- Soft layer in a paint edger's pad; it lets the painting face follow an uneven wall.
- Above it: a stiff plastic plate, 0.5 mm thick. Through a window in the plate a tooth, 8 mm wide, stands 0.3 mm into this layer.
- Below it: a flocked painting face, 125 × 93 mm with 2 mm corners. Only that face's edge may draw the paint line.
- Load: 30 N push, spread over the face, and 15 N of drag along it.
- Soaked with emulsion in use and thrown away with the pad.
- Needed: 200,000 a year, one per tool.

Open-cell polyurethane foam gives under a light push: 30 N over 124 × 92 mm is only 2.6 kPa. It is die-cut from 4 mm sheet, the cheapest way to a flat, disposable piece, and glued to the layers on both sides.

The tooth dents it by 0.3 mm, less than a tenth of its thickness, so the dent hardly reaches the painting face.

The outline is 124 × 92 mm, 0.5 mm inside the face all round. The foam's soaked edge therefore stays behind the flocked edge and doesn't draw a second line. The corners have the face's 2 mm radius.

The model, in FreeCAD:

```python
"""Pad cushion."""

import FreeCAD as App
import Part
from FreeCAD import Vector

CUSHION_T = 4
PAD_W = 125
PAD_D = 93
PAD_CORNER = 2
PILE = 0.5  # the face stands this far beyond the cushion
thickness = CUSHION_T
inset = PILE

width = PAD_W - 2 * inset
depth = PAD_D - 2 * inset

cushion = Part.makeBox(width, depth, thickness, Vector(-width / 2, -depth / 2, 0))
upright_edges = [
    e for e in cushion.Edges
    if abs(e.Vertexes[0].Z - e.Vertexes[-1].Z) > thickness / 2
]
result = cushion.makeFillet(PAD_CORNER, upright_edges)

Part.show(result)
```
